The forearm of a small robot is an elbow actuator with a flat claw on its outer side, and a piece is wanted that closes the end of the forearm round the actuator's tail and gives the claw a flat seat. Measured from the elbow axis toward the fingers, the case is 31 mm square in section and ends at 31 mm, where a plug stands out 1.5 mm and its flat lead turns off sideways; both faces across the axis have M2 threads 18 and 26 mm along, 8 mm either side of the middle, and a disc of 11 mm radius turns on one of them. The hand carries only a 2.7 g ball, and two pieces are needed a year.

With so little load, this piece is a guard and a spacer. A U of 1.5 mm 5052-H32, laser-cut and folded twice, slips over the tail and shares the case's own threads.

The inside is 31 mm wide, to fit the case. The web's inner face lies at 39 mm, 8 mm beyond the tail. The plug takes 1.5 of that and the rest lets the lead bend; the U's two open sides let it out. The legs start 13.5 mm from the axis, 2.5 mm clear of the turning disc.

Each leg has two holes at 26 mm, the row nearest the tail and furthest from the disc. On the outer side the same two screws go through the claw as well, so it needs no fastening of its own. The cap is 31 mm deep, flush with the case, and its free corners are rounded to 2 mm. The web has a small window of 10 x 6 mm.

The model, in OpenSCAD:

```openscad
// Wrist cap.

$fn = 96;

T = 1.5;
CORNER = 2;
M2_CLEAR = 2.2;
CASE = 31;
HALF = CASE / 2;
GRID = 8;
MID = 18;
LAST = MID + GRID;
BRACKET_START = 13.5;
WRIST_REACH = 39;
WRIST_WINDOW = [6, 10];
WINDOW_CORNER = 1;
eps = 0.01;

WRIST_HOLES = [[-GRID, LAST], [GRID, LAST]];

// An upright profile from bottom to top, with its two upper corners rounded.
module arch(half, bottom, top, radius) {
    hull() {
        translate([-half, bottom])
            square([2 * half, top - radius - bottom]);
        for (side = [-1, 1])
            translate([side * (half - radius), top - radius])
                circle(radius);
    }
}

// The section of the folded sheet, running a little past the ends of its legs.
module fold(t = T) {
    difference() {
        arch(HALF + t, BRACKET_START - 1, WRIST_REACH + t, 2 * t);
        arch(HALF, BRACKET_START - 2, WRIST_REACH, t);
    }
}

// The sheet seen from the front, with the lower corners of the legs rounded.
module front() {
    hull() {
        for (side = [-1, 1])
            translate([side * (HALF - CORNER), BRACKET_START + CORNER])
                circle(CORNER);
        translate([-HALF, BRACKET_START + CORNER])
            square([CASE, WRIST_REACH + T + 1 - BRACKET_START - CORNER]);
    }
}

module holes(points, diameter = M2_CLEAR) {
    for (p = points)
        translate([p[0], 0, p[1]])
            rotate([90, 0, 0])
                cylinder(d = diameter, h = 2 * CASE, center = true);
}

module window() {
    translate([0, -7, WRIST_REACH - eps])
        linear_extrude(T + 2 * eps)
            offset(r = WINDOW_CORNER)
                square([WRIST_WINDOW[1] - 2 * WINDOW_CORNER,
                        WRIST_WINDOW[0] - 2 * WINDOW_CORNER], center = true);
}

module cap() {
    difference() {
        intersection() {
            rotate([90, 0, 90])
                linear_extrude(CASE + 2, center = true)
                    fold();
            rotate([90, 0, 0])
                linear_extrude(CASE + 2 * T + 2, center = true)
                    front();
        }
        holes(WRIST_HOLES);
        window();
    }
}

cap();
```
